- What it does: left foot plate of a load-carrying exoskeleton; the wearer's forefoot stands on it, and the machine's weight reaches the floor through it.
- Datum: lengths from the ankle axis, widths from the plate's centreline, heights from the floor.
- Steel tread under the heel: 90 wide, from 88 ahead to 38 behind, height 25 to 35. Its 76 wide neck leaves on the outboard side, centred on the axis.
- Force sensor under the tread: 70 diameter, height 9 to 25, centre 25 ahead; four M6 threads on a 35 mm square; cable leaves outboard. All load from the tread must pass through it.
- Rubber sole, 4 thick, underneath.
- Straps 65 either side: 70 ahead at height 20, and 46 behind at height 17.
- Shoe up to 115 wide.
- Load: 3.3 kN at a step, rolling off over the toe.
- Dry floors; 2 a year.

Two a year and a deep, irregular pocket mean milling from solid. 7075 keeps the swinging foot light.

The plate is 130 × 260 mm and 31 mm thick, so its top is flush with the tread. The tread's pocket is 2 mm larger all round and 1 mm deeper, and the sensor's bore is 74 mm for its 70 mm body. The tread therefore never touches the plate. A 12 mm channel lets the cable out. Under the sensor a 5 mm floor stays, with four countersunk holes for M6 screws from below, so the sole lies flat over their heads.

From 95 mm ahead of the ankle the underside curves up at R140 to 17° and runs on straight, which lifts the tip 18 mm for rolling off. Four M4 threads, 11 mm deep, take the straps in the sides. Plan corners are R32, and the top rim is broken by 1 mm for the shoe.

The model, in build123d:

```python
"""Foot plate left.

x points outboard, with the plate's centreline at x = -115; y points backward from the ankle axis; z = 0 lies 72 above the floor.
The outrigger is the steel tread with its neck.
"""

import math
from build123d import *

ROLL_HEIGHT = 72
PITCH = {3: 0.5, 4: 0.7, 5: 0.8, 6: 1, 8: 1.25, 10: 1.5}
CLEAR = {3: 3.4, 4: 4.5, 5: 5.5, 6: 6.6, 8: 9}
DRILL_POINT = 140
EDGE = 1
POST_OUT = 38
TREAD_TOP = 35 - ROLL_HEIGHT
FOOT_TOP = TREAD_TOP  # the outrigger lies flush in the foot plate, and the shoe's heel stands on it
OUTRIGGER_T, OUTRIGGER_LIP, TREAD_W, TREAD_FRONT = 10, 19, 90, -88
FOOT_X, FOOT_W, FOOT_TOE, FOOT_HEEL, FOOT_R, SOLE_T = 115, 130, -175, 85, 32, 4
ROCKER_Y, ROCKER_R, ROCKER_ANGLE = -95, 140, 17
SENSOR_D, SENSOR_H, SENSOR_Y = 70, 16, -25
SENSOR_SCREWS = [(x, y) for x in (-17.5, 17.5) for y in (-17.5, 17.5)]
ARCH_SCREW = (-70, -52)
HEEL_SCREW = (46, -55)
SIDE = Plane.YZ
PLAN = Plane.XY
CUT, KEEP = Mode.SUBTRACT, Mode.INTERSECT


def outline(*corners):
    """A face inside the tangents to circles (u, v, r), given anticlockwise; r is negative at a hollow corner, and left out at a sharp one."""
    circles = [(Vector(c[0], c[1]), c[2] if len(c) > 2 else 0) for c in corners]
    pairs = list(zip(circles, circles[1:] + circles[:1]))
    ways = [math.atan2((b - a).Y, (b - a).X) + math.asin((ra - rb) / (b - a).length) for (a, ra), (b, rb) in pairs]
    touch = lambda centre, r, way: centre + Vector(math.sin(way), -math.cos(way)) * r
    edges = []
    for k, ((a, ra), (b, rb)) in enumerate(pairs):
        if ra:
            turn = math.copysign((math.copysign(1, ra) * (ways[k] - ways[k - 1])) % math.tau, ra)
            edges.append(Edge.make_three_point_arc(*(touch(a, ra, ways[k - 1] + turn * f) for f in (0, 0.5, 1))))
        edges.append(Edge.make_line(touch(a, ra, ways[k]), touch(b, rb, ways[k])))
    return Face(Wire(edges))


def oblong(u0, u1, v0, v1, r=0):
    (u0, u1), (v0, v1) = sorted((u0, u1)), sorted((v0, v1))
    return outline((u0 + r, v0 + r, r), (u1 - r, v0 + r, r), (u1 - r, v1 - r, r), (u0 + r, v1 - r, r))


def disc(d, at=(0, 0)):
    return Face(Wire.make_circle(d / 2, Plane((*at, 0))))


def prism(sketch, plane, start, end, mode=Mode.ADD):
    """Extrudes a sketch between two heights over its plane."""
    extrude(sketch.moved(plane.offset(start).location), end - start, dir=plane.z_dir, mode=mode)


def entries(plane, height, points, way=1):
    """Places on a plane at a height, with z pointing out of the part: along the plane's normal, or against it if way is -1."""
    return [Plane(plane.from_local_coords((*p, height)), plane.x_dir, plane.z_dir * way).location for p in points]


def holes(places, *profile):
    """Holes of a profile of (diameter, depth)."""
    tool = Solid.revolve(Face(Wire.make_polygon([(0, 0, 0), *[(d / 2, 0, -z) for d, z in profile], (0, 0, -profile[-1][1])])), 360, Axis.Z)
    add([tool.moved(at) for at in places], mode=CUT)


def drill(places, d, depth, point=False):
    holes(places, (d, 0), (d, depth), *[(0, depth + d / 2 / math.tan(math.radians(DRILL_POINT / 2)))] * point)


def tap(places, m, depth, pitch=None):
    """Blind tapped holes; the drill runs two pitches further."""
    pitch = pitch or PITCH[m]
    core = round(m - pitch + 0.01, 1)
    drill(places, m, depth)
    drill(places, core, depth + 2 * pitch, point=True)


def countersink(places, m, depth):
    """Holes for ISO 10642 screws."""
    holes(places, (2.24 * m, 0), (CLEAR[m], (2.24 * m - CLEAR[m]) / 2), (CLEAR[m], depth))


def break_rims(part, axis, both=True):
    ends = part.faces().sort_by(axis)
    chamfer([e for face in (ends[-1], ends[0])[:1 + both] for e in face.outer_wire().edges()], EDGE)


def handed(part, side):
    return part if side > 0 else mirror(part, Plane.YZ)


def shifted(points, u, v=0):
    return [(p[0] + u, p[1] + v) for p in points]


def tread(gap=0, outer=OUTRIGGER_LIP):
    """Plan of the left outrigger, grown by a gap."""
    near, far = TREAD_W / 2 - FOOT_X, -TREAD_W / 2 - FOOT_X
    return outline((outer, -POST_OUT - gap), (outer, POST_OUT + gap), (far + 8, POST_OUT - 8, 8 + gap), (far + 8, TREAD_FRONT + 8, 8 + gap), (near - 8, TREAD_FRONT + 8, 8 + gap), (near + 10, -POST_OUT - 10, gap - 10))


side = 1

with BuildPart() as plate:
    low, floor = SOLE_T - ROLL_HEIGHT, TREAD_TOP - OUTRIGGER_T - SENSOR_H
    prism(oblong(-FOOT_X - FOOT_W / 2, -FOOT_X + FOOT_W / 2, FOOT_TOE, FOOT_HEEL, FOOT_R), PLAN, low, FOOT_TOP)
    prism(tread(2, 0), PLAN, TREAD_TOP - OUTRIGGER_T - 1, FOOT_TOP, CUT)
    break_rims(plate, Axis.Z, both=False)
    slope = math.radians(ROCKER_ANGLE)
    toe = (ROCKER_Y - ROCKER_R * math.sin(slope) - 60 * math.cos(slope), low + ROCKER_R * (1 - math.cos(slope)) + 60 * math.sin(slope))
    prism(outline(toe, (ROCKER_Y, low + ROCKER_R, ROCKER_R), (100, low), (100, 0), (toe[0], 0)), SIDE, -200, 0, KEEP)
    prism(disc(SENSOR_D + 4, (-FOOT_X, SENSOR_Y)), PLAN, floor, FOOT_TOP, CUT)
    prism(oblong(-FOOT_X, 0, SENSOR_Y - 6, SENSOR_Y + 6), PLAN, TREAD_TOP - OUTRIGGER_T - 8, FOOT_TOP, CUT)  # way for the sensor's cable
    countersink(entries(PLAN, low, shifted(SENSOR_SCREWS, -FOOT_X, SENSOR_Y), -1), 6, floor - low)
    for way in (-1, 1):
        tap(entries(SIDE, way * FOOT_W / 2 - FOOT_X, [ARCH_SCREW, HEEL_SCREW], way), 4, 11)

result = handed(plate.part, side)
```
